Two battery cartridges slide into the open front of a U-shaped steel pan, and this part frames and stiffens that opening. Measure x from the middle, height from the pan's underside and depth from its front plane. The walls are 429.6 apart inside, with fixing holes at depth 12.5, heights 13.5 and 70.5. The pan's top flanges are 404 apart, and a lid lies on them at 84.6. The cartridges measure 418 across the pair and reach 67.6 high.

A partition hangs from this part at x = 1, depth 8.5, with 54 N. A cover's two M4 screws arrive at x = ±60, height 76.7, and the bezel's 5.1 mm pegs at x = ±205, height 76.75. The bezel's two spring hooks, 31 tall and centred at height 43.25, reach out to x = ±212.2 and need an edge 2.4 inside that. 4,000 a year, indoors.

The part is a beam over the bays with a jamb down each wall, all in one piece of 1.21 mm galvanised sheet, punched and bent. Zinc suits faces that hooks rub on, and it needs no coating.

The beam fills the height between cartridges and lid: a channel from 69 to 84.6, with flanges 14 deep on top and 7 below. Its I is about 1,460 mm⁴, so 54 N at mid-span bends it 0.27 mm, and the cartridges have 1.4 mm.

The jambs end at x = ±209.8, which gives the hooks their edge and the cartridges 0.8 mm a side. Behind that edge the sheet stays flat to 212.2, where the bend starts, so the hooks bear fully. Ears 20 deep run back along the walls, 0.2 clear of them, with countersunk rivet holes. The peg holes are 5.8 x 5.4, and two 5.4 mm holes take clinch nuts for the cover.

The model, in CadQuery:

```python
"""Front frame. The pan's front plane, depth 0, is at y = 32 here."""

import cadquery as cq

WIDTH, HEIGHT = 432, 85.5
T, THIN = 1.21, 0.91  # 18 and 20 gauge, bent at a radius of one thickness
FRONT = 32  # where the steel begins
WALL_X, WALL_H = WIDTH / 2 - T, HEIGHT - THIN
EAR_X = WALL_X - 0.2  # a panel between the walls leaves room for the coat and the bends' scatter
EAR = 20
LIP, FLANGE_X = 14, 200  # flanges
RIVETS = [(44.5, 13.5), (44.5, 70.5)]
TOP_Y = FRONT + 8.5
MIDDLE_X = 1
HEAD = 4.6  # small countersunk heads
BEZEL_H = 86.5
MID = BEZEL_H / 2
JAMB_X = 209.8
PEG_X = 205
PEG_Z = 33.5
PEG = 5.6
RAIL_Z = 69
FOOT_X, FOOT = JAMB_X - 3, 7
HAND_SCREWS, CLINCH_D = [(-60, 76.7), (60, 76.7)], 5.4
ON_BASE = (True, False, False)

# the web with its side ears, open below the rail
ears = (
    cq.Workplane("XY", origin=(0, FRONT, 3 * T))
    .box(2 * EAR_X, EAR, WALL_H - 5 * T, centered=ON_BASE)
    .edges("|Z and <Y")
    .fillet(2 * T)
    .faces(">Y or >Z or <Z")
    .shell(-T)
)
opening = cq.Workplane("XY", origin=(0, FRONT - T, 0)).box(
    2 * JAMB_X, 2 * T, RAIL_Z + 2 * T, centered=ON_BASE
)

# the rail with its top flange and shorter foot
rail = (
    cq.Workplane("XY", origin=(0, FRONT, RAIL_Z))
    .box(2 * FOOT_X, LIP, WALL_H - RAIL_Z, centered=ON_BASE)
    .edges("|X and <Y")
    .fillet(2 * T)
    .faces(">Y or >X or <X")
    .shell(-T)
)
beyond_foot = cq.Workplane("XY", origin=(0, FRONT + FOOT, RAIL_Z - T)).box(
    2 * WALL_X, LIP, 3 * T, centered=ON_BASE
)
corner_x = (FLANGE_X + WALL_X) / 2
corners = (  # the base's flanges lie here
    cq.Workplane("XY", origin=(0, FRONT - T, WALL_H - 2 * T))
    .pushPoints([(-corner_x, 0), (corner_x, 0)])
    .box(WALL_X - FLANGE_X, LIP + 2 * T, 3 * T, centered=ON_BASE)
)

frame = ears.cut(opening).union(rail.cut(beyond_foot).cut(corners))

front = cq.Workplane("XZ", origin=(0, FRONT, 0))
frame = (
    frame.copyWorkplane(front)
    .pushPoints([(s * PEG_X, MID + PEG_Z) for s in (-1, 1)])
    .rect(PEG + 0.2, PEG - 0.2)  # draft leaves 5.1 of the peg here
    .cutBlind(-2 * T)
    .copyWorkplane(front)
    .pushPoints(HAND_SCREWS)
    .hole(CLINCH_D, 2 * T)
    .copyWorkplane(cq.Workplane("XY", origin=(0, 0, WALL_H)))
    .pushPoints([(MIDDLE_X, TOP_Y)])
    .hole(3.6, 2 * T)
)

# rivets, countersunk from inside the ears
for s in (-1, 1):
    inside = cq.Plane(origin=(s * (EAR_X - T), 0, 0), xDir=(0, -s, 0), normal=(-s, 0, 0))
    frame = (
        frame.copyWorkplane(cq.Workplane(inside))
        .pushPoints([(-s * y, z) for y, z in RIVETS])
        .cskHole(3.4, HEAD, 90, 2 * T)
    )

result = frame
```
